Each shoulder drive of a humanoid robot hangs in a mount that bridges two 4 mm torso plates, whose inner faces are 136 mm apart. From the drive's axis, which is square to the mount, the drive brings a 94 mm barrel and six M5 case screws on a 105 mm circle, one of them straight above the axis; the torso plates bring, 7 mm behind the drive's mounting shoulder, M5 screws at heights -22, -2, 18 and 38 mm and 4 mm dowels at -12 and 28. With 20 kg on an arm held out sideways the mount passes 224 N m into the two plates, and the drive itself peaks at 204 N m. The robot, 147 kg with its load, must also hang from hoist slings on M8 lifting eyes, with 20 mm collars, at both shoulders, clear above the drive; 100 mounts a year.

The mount is a 14 mm plate of 7075-T6, milled on both faces from 25 mm stock, with a 94 mm bore and threads for the drive's case screws. Fourteen millimetres leaves 4.5 mm of metal either side of an M5 thread in its edges, and 3 mm beside the foot of an M8.

Four screws and two dowels enter each edge. If friction slips, a plate's half of the moment falls on its dowels: 112 N m / 40 mm = 2.8 kN each. They sit 8 mm deep in the mount, so the pressure is 2,800 / (4 x 8) = 88 MPa.

Two horns rise to 84 mm above the axis, 37 mm fore and aft of it, and take the lifting eyes in threads 15 mm deep. Four slings seldom pull evenly; if only two of the four carried, each would see 74 kg. An M8 eye is rated for 140 kg, but only with its whole collar seated, and a 20 mm collar would overhang the 14 mm plate by 3 mm on either side. Each horn is therefore 22 mm thick over its top 12 mm, 4 mm to either side of the plate, with a flat 22 mm long on top, which leaves 1 mm round the collar. Between the horns the plate is cut back toward the ring to save weight.

The model, in build123d:

```python
"""Shoulder mount."""

import math
from functools import cache
from typing import NamedTuple
from build123d import *

def sin(degrees):
    return math.sin(math.radians(degrees))


def cos(degrees):
    return math.cos(math.radians(degrees))


def circle_of(d, count, first=0):
    """Points evenly spaced on a circle of diameter d."""
    return [(d / 2 * cos(first + k * 360 / count), d / 2 * sin(first + k * 360 / count)) for k in range(count)]


LEAD_IN = 0.5                   # chamfer on pilots, seats and shaft ends
DOWEL, SMALL_DOWEL = 6, 4
PITCH = {2: 0.4, 2.5: 0.45, 3: 0.5, 4: 0.7, 5: 0.8, 6: 1, 8: 1.25, 10: 1.5}
BEARINGS = {"688": (8, 10.6, 16, 5), "6802": (15, 17.9, 24, 5), "6803": (17, 19.9, 26, 5), "6904": (20, 25.6, 37, 9)}   # bore, inner ring, outside, width
SHIELD = 3.5
COVER_END = 2
BOARD, BOARD_D, BOARD_CIRCLE, BOARD_SCREW = 1.6, 66, 59, 2.5
BULKHEAD, BULKHEAD_WEB = 7, 3   # the housing's wall between reducer and motor, and what its recess leaves


class Brake(NamedTuple):
    name: str
    d: float
    length: float
    circle: float
    slip: float                 # N m at which its hub slips
    grams: tuple                # of body and disc


class Module(NamedTuple):
    name: str
    d: float                    # over the reducer's case
    gear: float                 # reducer length
    race: float                 # of which the output bearing takes so much
    shoulder: float             # the face by which it is mounted
    barrel: float
    bolts: int                  # through the case, and as many on the output
    case_circle: float
    case_screw: float
    out_d: float
    out_circle: float
    out_screw: float
    spigot: float
    spline: float               # pitch diameter of the gear
    stator: float
    air_gap: float              # diameter between stator and rotor
    yoke: float                 # bore of the rotor's magnet ring
    stack: float
    coil: float                 # height of the end turns
    bearing: str
    tie_circle: float
    tie: float
    rib: float                  # end shield to driver board
    headroom: float             # driver board to cover
    board_d: float = BOARD_D
    board_circle: float = BOARD_CIRCLE
    board_screw: float = BOARD_SCREW
    pin: float = 4              # output encoder pin
    socket_y: float = -20
    plug_y: float = 27.5        # the motor's plug
    plug: tuple = (3.3, 1.9, 8)                       # its pitch, the board's holes for its socket, and its height
    lead: tuple = (4, 8.5)      # the sleeve round the motor's leads, and the width of their slot
    pad: tuple = (38, 7, 18, 3.5)                     # thermal pad over the transistors: length, width, y, free thickness
    brake: Brake = None
    recess: tuple = (BULKHEAD - BULKHEAD_WEB, 2)      # for the end turns, in the housing and in the end shield
    fluted: bool = False

    @property
    def necked(self):
        """A long-cup reducer is mounted by its own flange, and its neck runs on through the ring."""
        return self.shoulder < self.gear

    @property
    def bulkhead(self):
        return self.gear + BULKHEAD

    @property
    def iron(self):
        return self.bulkhead - self.recess[0] + 1 + self.coil

    @property
    def back(self):
        return self.iron + self.stack + self.coil + 2 - self.recess[1]

    @property
    def hub(self):
        """Depths between which the rotor sits on its shaft; the magnet ring overhangs the bearings."""
        return self.iron + self.recess[0], self.iron + self.stack - self.recess[1]

    @property
    def board(self):
        return self.back + SHIELD + self.rib

    @property
    def length(self):
        return self.board + BOARD + self.headroom + COVER_END

    @property
    def pilot(self):
        """The barrel as turned, to slide into its ring."""
        return round(0.9985 * self.barrel, 2)

    @property
    def journal(self):
        return BEARINGS[self.bearing][0]

    @property
    def sink(self):
        """Depth of the counterbores in the case."""
        return max(self.case_screw, 5)

    @property
    def micro(self):
        """It takes a bought drive board."""
        return self.board_d < BOARD_D

    @property
    def stop_pin(self):
        return self.case_screw + 1


BRAKE = Brake("Brake", 48, 10, 42, 3.2, (105, 18))
MEDIUM = Module("Medium", 116, 52, 16, 43, 94, 6, 105, 5, 84, 68, 6, 32, 64, 78, 57, 49, 18, 3.5, "6802", 85, 3, 17, 3.9, brake=BRAKE, fluted=True)
TORSO_HALF, TORSO_SHEET = 68, 4
MOUNT_THICK, MOUNT_TOP, MOUNT_SCREWS, MOUNT_DOWELS, EYE_Y = 14, 84, (-22, -2, 18, 38), (-12, 28), 37
EYE_SEAT, EYE_SEAT_HIGH = 22, 12                      # the square head of each horn, which seats a lifting eye's whole collar


def case_points(m):
    return circle_of(m.case_circle, m.bolts, 180 / m.bolts)


def section_of(corners):
    """Half section of a round piece from (diameter, z) or (diameter, z, chamfer) corners."""
    points = []
    for before, here, after in zip(corners[-1:] + corners[:-1], corners, corners[1:] + corners[:1]):
        p = Vector(here[0] / 2, here[1])
        points += [p + (Vector(q[0] / 2, q[1]) - p).normalized() * here[2] for q in (before, after)] if len(here) > 2 else [p]
    return Plane.XZ * Face(Wire.make_polygon(points))


def outline_of(*discs):
    """The taut outline round (x, y, radius) discs that are listed anticlockwise; a negative radius makes a hollow."""
    touches = []
    for (x0, y0, r0), (x1, y1, r1) in zip(discs, discs[1:] + discs[:1]):
        out = math.degrees(math.atan2(y1 - y0, x1 - x0) - math.acos((r0 - r1) / math.hypot(x1 - x0, y1 - y0)))
        touches.append((Vector(x0 + r0 * cos(out), y0 + r0 * sin(out)), Vector(x1 + r1 * cos(out), y1 + r1 * sin(out))))
    edges = []
    for (a, b), (c, _) in zip(touches, touches[1:] + touches[:1]):
        edges.append(Edge.make_line(a, b))
        if (c - b).length > 1e-4:
            edges.append(Edge.make_tangent_arc(b, b - a, c))
    return Face(Wire(edges))


def slab(face, plane, start, end):
    """The outline on a plane, extruded from one height over it to another."""
    return Solid.extrude(plane.offset(start) * face, plane.z_dir * (end - start))


def spun(corners):
    return Solid.revolve(section_of(corners), 360, Axis.Z)


def at_points(plane, points, tool):
    return [tool.moved(plane.location * Pos(*p)) for p in points]


def bores(plane, points, d, depth, lead=0):
    """Holes that enter at the plane and run against its normal, with a lead-in at the mouth."""
    mouth = [(d + 2 * lead, 0), (d, -lead)] if lead else [(d, 0)]
    return at_points(plane, points, spun([(0, 0), *mouth, (d, -depth), (0, -depth)]))


def thread_depth(screw):
    return 2 * screw + 2


def taps(plane, points, screw, depth=None):
    """Blind tapped holes, drilled three pitches deeper than the thread."""
    depth, core = depth or thread_depth(screw), round((screw - PITCH[screw]) * 20) / 20
    floor = depth + 3 * PITCH[screw]
    return at_points(plane, points, spun([(0, 0), (screw, 0), (screw, -depth), (core, -depth), (core, -floor), (0, -floor - core / 2 / math.tan(math.radians(59)))]))


def facing(way, at, x_dir=None):
    """The plane that looks along a signed axis ("+X") and cuts that axis at a coordinate; on it, points are (y, z), (x, z) or (x, y), the first one reversed on -X, +Y and -Z."""
    normal = Vector(*[(way[1] == a) * (1 if way[0] == "+" else -1) for a in "XYZ"])
    across = x_dir or {"+X": (0, 1, 0), "-X": (0, -1, 0), "+Y": (-1, 0, 0), "-Y": (1, 0, 0), "+Z": (1, 0, 0), "-Z": (-1, 0, 0)}[way]
    return Plane(Vector(*[(way[1] == a) * at for a in "XYZ"]), x_dir=across, z_dir=normal)


SIDE = facing("+X", 0)


def whole(half):
    """A symmetric outline from its right half, which is listed upward."""
    return half + [(-p[0], *p[1:]) for p in reversed(half)]


def seat(plane, point, d, thick):
    """A through bore for a pilot or a bush, with a lead-in at both ends."""
    return at_points(plane, [point], spun([(0, 0), (d + 2 * LEAD_IN, 0), (d, -LEAD_IN), (d, LEAD_IN - thick), (d + 2 * LEAD_IN, -thick), (0, -thick)]))


def shifted(points, x=0, y=0):
    return [(u + x, v + y) for u, v in points]


def cut(tools):
    add(tools, mode=Mode.SUBTRACT)


def dowel_seats(plane, points, deep, d=DOWEL):
    return bores(plane, points, round(0.995 * d, 2), deep, LEAD_IN)


def ring_holes(m, plane, thick, at=(0, 0)):
    """Pilot bore and tapped holes of a ring that carries a module by its shoulder; the plane is that shoulder."""
    return seat(plane, at, m.barrel, thick) + bores(plane, shifted(case_points(m), *at), m.case_screw, thick)


MOUNT_PIN_LENGTH = 12


def edge_taps(points, screw=5):
    """For the screws of both torso plates."""
    return taps(facing("-Y", -TORSO_HALF), points, screw) + taps(facing("+Y", TORSO_HALF), [(-x, z) for x, z in points], screw)


@cache
def make_shoulder_mount():
    """The pitch module's shoulder lies on x = 0."""
    ring = MEDIUM.d / 2
    half = [(TORSO_HALF - 2, -28, 2), (TORSO_HALF - 2, 46, 2), (EYE_Y + EYE_SEAT / 2, MOUNT_TOP - 1, 1), (EYE_Y - EYE_SEAT / 2, MOUNT_TOP - 1, 1), (14, ring + 12, -10)]
    with BuildPart() as part:
        add(slab(outline_of((0, 0, ring), *whole(half)), SIDE, -MOUNT_THICK, 0))
        with Locations(*[(-MOUNT_THICK / 2, s * EYE_Y, MOUNT_TOP - EYE_SEAT_HIGH / 2) for s in (1, -1)]):
            Box(EYE_SEAT, EYE_SEAT, EYE_SEAT_HIGH)
        cut(ring_holes(MEDIUM, SIDE, MOUNT_THICK))
        cut(edge_taps([(-MOUNT_THICK / 2, up) for up in MOUNT_SCREWS]) + taps(facing("+Z", MOUNT_TOP), [(-MOUNT_THICK / 2, s * EYE_Y) for s in (1, -1)], 8, 15))
        for side, s in (("-Y", -1), ("+Y", 1)):
            cut(dowel_seats(facing(side, s * TORSO_HALF), [(s * MOUNT_THICK / 2, up) for up in MOUNT_DOWELS], MOUNT_PIN_LENGTH - TORSO_SHEET + 1, SMALL_DOWEL))
    return part.part


result = make_shoulder_mount()
```
